- Function: join two bevel gears across a robot's wrist, so that one drives the other.
- Datum: the wrist centre, measured along this shaft's axis.
- First bevel: from 14.8 to 27 mm. Second bevel: from 52 to 64.6 mm. Both have 12 mm bores and 4 × 4 mm keys.
- Between them: two angular contact bearings, 12 × 32 × 10 mm, from 27.5 to 37.5 and from 41.5 to 51.5 mm. A 4 mm spacer lies between them, and 0.5 mm shims lie next to the bevels.
- The bevels, shims and bearing rings must be held together axially, and must come apart again for a change of shims.
- Peak torque 11.3 N m both ways, at up to 3780 rpm, in grease.
- Yearly quantity: 800.

Everything on this shaft has a 12 mm bore, so it stays one plain diameter. The spacer between the bearings does the work of a shoulder. Hardened shafting is cut to 49 mm and ground centreless.

The shaft runs from 15 to 64 mm, a little short of both bevels' faces. A washer and an M4 screw at each end can then press on the bevels, and the whole stack is clamped between them. With one screw out, the bevel at that end can be drawn off for new shims. The threads are 10 mm deep, cut in the stock's soft core.

Each end has an open keyseat, 2.5 mm deep and 12 mm long. It leaves 1.5 mm of steel over the thread, the thinnest place. Even a ring from 4 to 7 mm across, all that lies inside the keyseat's floor, would carry the peak torque at 11,300 × 3.5 / 210 = 190 MPa in shear.

The model, in build123d:

```python
"""Cross shaft. z = 0 is its end 15 mm from the wrist centre, and z runs on away from that centre."""

import math
from collections import namedtuple
from itertools import zip_longest
from build123d import *

Facing = namedtuple("Facing", "name way level circles rise")
Seat = namedtuple("Seat", "name way level centre steps leads", defaults=[(0.8,)])  # steps: (diameter, depth); leads: the chamfers at their mouths
Groove = namedtuple("Groove", "name way level centre d width")  # level: its lower flank
Holes = namedtuple("Holes", "name way level spots d depth kind pitch", defaults=[None])  # kind: through, blind, sink, tap, tap through, ream, ream through
Bolts = namedtuple("Bolts", "name way level spots d length grip")  # way: toward the heads; level: the joint face
Bevel = namedtuple("Bevel", "module teeth cone face bore key hub_d back nose")  # back, nose: the hub's ends, from the apex
Key = namedtuple("Key", "width height sunk length")


def polar(radius, angle, centre=(0, 0)):
    return centre[0] + radius * math.cos(math.radians(angle)), centre[1] + radius * math.sin(math.radians(angle))


def oblong(u0, u1, v0, v1, *radius):
    return [(u0, v0, *radius), (u1, v0, *radius), (u1, v1, *radius), (u0, v1, *radius)]


def gripping(d):
    """The bore of a gear that is shrunk on a shaft of that size."""
    return round(d - d / 850, 2)


CENTRE = (0, 0)
PITCH = {3: 0.5, 4: 0.7, 5: 0.8, 6: 1, 8: 1.25, 10: 1.5, 12: 1.75, 16: 2, 20: 2.5}
PRESS = 0.02
BEARING_FIT = 0.01
STOCK = 3
BEARING_7201 = (12, 32, 10)
SMALL_KEY = Key(4, 4, 2.5, 12)
SHAFT_D = 12
SHAFT_LEAD = 1
SPLINE_SIDES, SPLINE_MOUTH = {"+X": 0, "+Y": 90, "-X": 180, "-Y": 270}, (2.5, 20)  # for splined shafts only; this one has no spline
INCLINE, TWIST_APEX = 30, 158
CROSS_APEX = TWIST_APEX * math.tan(math.radians(INCLINE))
MITRE_BEVEL = Bevel(2.5, 14, 45, 6.5, gripping(SHAFT_D), SMALL_KEY, 20, 27, None)
SHIM = (12.1, 18, 0.5)
BEARING_SPACER = (12.1, 17, 4)
CROSS_BEARINGS = [MITRE_BEVEL.back + SHIM[2] + k * (BEARING_7201[2] + BEARING_SPACER[2]) for k in (0, 1)]  # back to back
CROSS_BEVEL = Bevel(2.5, 14, (90 - INCLINE) / 2, 6, gripping(SHAFT_D), SMALL_KEY, 20, CROSS_APEX - CROSS_BEARINGS[1] - BEARING_7201[2] - SHIM[2], None)
CROSS_WASHER = (4.3, 16, 4)  # a screw in each end of the cross shaft clamps its bevels, shims, inner rings and spacer together
BEVEL_ADDENDUM = 0.8
BEVEL_DEDENDUM = 1.15
MITRE_END = 15
CROSS_END = 27
CROSS_SHAFT_LENGTH = round(CROSS_APEX - CROSS_END - MITRE_END)
WAYS = {"+X": (1, 0, 0), "-X": (-1, 0, 0), "+Y": (0, 1, 0), "-Y": (0, -1, 0), "+Z": (0, 0, 1), "-Z": (0, 0, -1)}


def point(axis, level, u, v):
    return Vector({"X": (level, u, v), "Y": (u, level, v), "Z": (u, v, level)}[axis[-1]])


def on(way, level, spot=CENTRE, angle=0):
    """A place on a face: z looks the face's way, and x lies at that angle from u toward v."""
    return Plane(point(way, level, *spot), x_dir=point(way, 0, *polar(1, angle)), z_dir=WAYS[way]).location


def closed(runs, axis, level):
    """A face from single points and three-point arcs, with straight lines between them."""
    runs = [[point(axis, level, *spot) for spot in run] for run in runs]
    edges = []
    for run, following in zip(runs, runs[1:] + runs[:1]):
        if len(run) == 3:
            edges.append(Edge.make_three_point_arc(*run))
        if (following[0] - run[-1]).length > 1e-6:
            edges.append(Edge.make_line(run[-1], following[0]))
    return Face(Wire(edges))


def outline(corners, axis="Z", level=0):
    """A polygon whose corners are rounded where they name a radius."""
    runs = []
    for before, corner, after in zip(corners[-1:] + corners[:-1], corners, corners[1:] + corners[:1]):
        if len(corner) < 3:
            runs.append([corner])
            continue
        here = Vector(corner[:2])
        back, ahead = (Vector(before[:2]) - here).normalized(), (Vector(after[:2]) - here).normalized()
        half = math.acos(back.dot(ahead)) / 2
        leg, bulge = corner[2] / math.tan(half), corner[2] / math.sin(half) - corner[2]
        runs.append([(p.X, p.Y) for p in (here + back * leg, here + (back + ahead).normalized() * bulge, here + ahead * leg)])
    return closed(runs, axis, level)


def belt(circles, axis="Z", level=0, grow=0):
    """The face inside a belt that runs anticlockwise round circles."""
    if len(circles) == 1:
        u, v, r = circles[0]
        return Face(Wire.make_circle(r + grow, Plane(on("+" + axis[-1], level, (u, v)))))
    normals = [math.degrees(math.atan2(b[1] - a[1], b[0] - a[0]) - math.acos((a[2] - b[2]) / math.dist(a[:2], b[:2]))) for a, b in zip(circles, circles[1:] + circles[:1])]
    runs = []
    for (u, v, r), start, end in zip(circles, normals[-1:] + normals[:-1], normals):
        runs.append([polar(r + grow, start + (end - start) % 360 * share, (u, v)) for share in (0, 0.5, 1)])
    return closed(runs, axis, level)


def turned(profile, axis="Z", centre=CENTRE):
    """A profile revolved about an axis through centre."""
    with BuildPart() as part:
        revolve(outline(profile, "Y"), Axis.Z)
    return part.solid().transform_shape(Plane(on("+" + axis, 0, centre)).reverse_transform)


def rod(d, start, end, axis="Z", centre=CENTRE):
    return turned(oblong(0, d / 2, start, end), axis, centre)


def slab(face, way, height, draft=0, edge=0):
    """A face extruded one way, with draft, and rounded at its far edge."""
    direction = Vector(WAYS[way])
    with BuildPart() as part:
        extrude(face if face.normal_at().dot(direction) > 0 else -face, height)
        if draft:
            walls = [f for f in part.faces() if abs(f.normal_at().dot(direction)) < 1e-6]
            add(part.solid().draft(walls, Plane(face.center(), z_dir=direction), draft), mode=Mode.REPLACE)
        if edge:
            fillet(part.faces().sort_by(Axis((0, 0, 0), direction))[-1].edges(), edge)
    return part.solid()


def tap_drill(holes):
    """Diameter and depth of the hole under a thread."""
    pitch = holes.pitch or PITCH[holes.d]
    return round(holes.d - pitch + 0.01, 1), holes.depth + 2 * pitch


def cutters(cut):
    """The metal that a facing, a seat, a groove or a group of holes takes away."""
    if isinstance(cut, Facing):
        return [slab(belt(cut.circles, cut.way, cut.level), cut.way, cut.rise)]
    if isinstance(cut, Groove):
        return [on(cut.way, cut.level, cut.centre) * rod(cut.d, 0, cut.width)]
    if isinstance(cut, Seat):
        profile, top = [], 0
        for (d, depth), lead in zip_longest(cut.steps, cut.leads, fillvalue=0):
            profile += dict.fromkeys([(d / 2 + lead, -top), (d / 2, -top - lead), (d / 2, -depth)])
            top = depth
        return [on(cut.way, cut.level, cut.centre) * turned([(0, STOCK), (profile[0][0], STOCK), *profile, (0, -top)])]
    over = 2 if "through" in cut.kind else 0
    profile = [(0, 0.5), (cut.d / 2, 0.5), (cut.d / 2, -cut.depth - over)]
    if cut.kind == "tap":
        core, depth = tap_drill(cut)
        profile += [(core / 2, -cut.depth), (core / 2, -depth)]
    if cut.kind == "ream":
        profile += [(cut.d / 2 - 0.1, -cut.depth), (cut.d / 2 - 0.1, -cut.depth - 0.5)]
    tool = turned(profile + [(0, profile[-1][1] - 0.3 * cut.d * (cut.kind == "blind"))])
    return [on(cut.way, cut.level, spot) * tool for spot in cut.spots]


def machine(cuts):
    """Takes the cuts from the part that is being built."""
    for kinds in ((Facing,), (Seat, Groove)):
        for cut in cuts:
            if isinstance(cut, kinds):
                add(cutters(cut), mode=Mode.SUBTRACT, clean=False)
    for sinks in (True, False):
        tools = [tool for cut in cuts if isinstance(cut, Holes) and (cut.kind == "sink") == sinks for tool in cutters(cut)]
        if tools:
            add(tools, mode=Mode.SUBTRACT, clean=False)


def tapped(bolts, through=None):
    """The threads that the bolts go into: blind, or through a wall so thick."""
    depth = through or math.ceil(bolts.length - bolts.grip + 1.6 * PITCH[bolts.d])
    return Holes(bolts.name, bolts.way, bolts.level, bolts.spots, bolts.d, depth, "tap through" if through else "tap")


def keyseats(d, key, ends):
    """A shaft's keyseats, toward +x and open at those ends."""
    r, straight = (key.width - PRESS) / 2, key.length - key.width / 2
    return [slab(belt([(0, end - straight, r), (0, end + straight, r)], "X", d / 2 - key.sunk), "+X", key.height) for end in ends]


def bevel_cone(gear):
    """Cone distance, and the small end's share of it."""
    distance = gear.module * gear.teeth / 2 / math.sin(math.radians(gear.cone))
    return distance, 1 - gear.face / distance


def bevel_point(gear, height, share=1):
    """(r, z) of a point so high over the pitch cone at the large end, or that share of the way from the apex."""
    distance, cone = bevel_cone(gear)[0], math.radians(gear.cone)
    return share * (distance * math.sin(cone) + height * math.cos(cone)), share * (height * math.sin(cone) - distance * math.cos(cone))


def bevel_profile(gear):
    """The turned blank's outside, from the front of the bore to its back. The apex is the origin."""
    small = bevel_cone(gear)[1]
    tip, under = BEVEL_ADDENDUM * gear.module, -(BEVEL_DEDENDUM + 0.3) * gear.module
    cone = [bevel_point(gear, under, small), bevel_point(gear, tip, small), bevel_point(gear, tip), bevel_point(gear, under)]
    front = [(gear.hub_d / 2, -gear.nose), (gear.hub_d / 2, cone[1][1])] if gear.nose else cone[:1]
    return front + cone[1:] + [(gear.hub_d / 2, cone[3][1]), (gear.hub_d / 2, -gear.back)]


def shaft_profile(d, length, bore=0):
    r = (d + BEARING_FIT) / 2
    return [(bore / 2, 0), (r - SHAFT_LEAD / 4, 0), (r, SHAFT_LEAD), (r, length - SHAFT_LEAD), (r - SHAFT_LEAD / 4, length), (bore / 2, length)]


def spline_mouth(d, groove):
    (length, angle), half = SPLINE_MOUTH, (groove.width - PRESS) / 2
    wide = half + (length + 1) * math.tan(math.radians(angle))
    return slab(outline([(-wide, -1), (wide, -1), (half, length), (-half, length)], "X", d / 2 - groove.sunk), "+X", groove.height)


CROSS_FRONTS = {"-Y": -bevel_profile(MITRE_BEVEL)[0][1], "+Y": CROSS_APEX + bevel_profile(CROSS_BEVEL)[0][1]}  # the bevels stand a little proud of the shaft's ends
CROSS_SCREWS = [Bolts("Cross shaft screw", way, level, [CENTRE], 4, 12, CROSS_WASHER[2]) for way, level in CROSS_FRONTS.items()]
CROSS_SHAFT_CUTS = [tapped(screw._replace(way=screw.way[0] + "Z", level=end)) for screw, end in zip(CROSS_SCREWS, (0, CROSS_SHAFT_LENGTH))]
profile = shaft_profile(SHAFT_D, CROSS_SHAFT_LENGTH)
d = SHAFT_D
key = SMALL_KEY
length = CROSS_SHAFT_LENGTH
cuts = CROSS_SHAFT_CUTS
spline = None

with BuildPart() as shaft:
    revolve(outline(profile, "Y"), Axis.Z)
    if spline:
        for cutter in (*keyseats(d, spline.groove, [0]), spline_mouth(d, spline.groove)):
            add([cutter.rotate(Axis.Z, side) for side in SPLINE_SIDES.values()], mode=Mode.SUBTRACT)
    add(keyseats(d, key, [length] if spline else [0, length]), mode=Mode.SUBTRACT)
    machine(cuts)

result = shaft.part
```
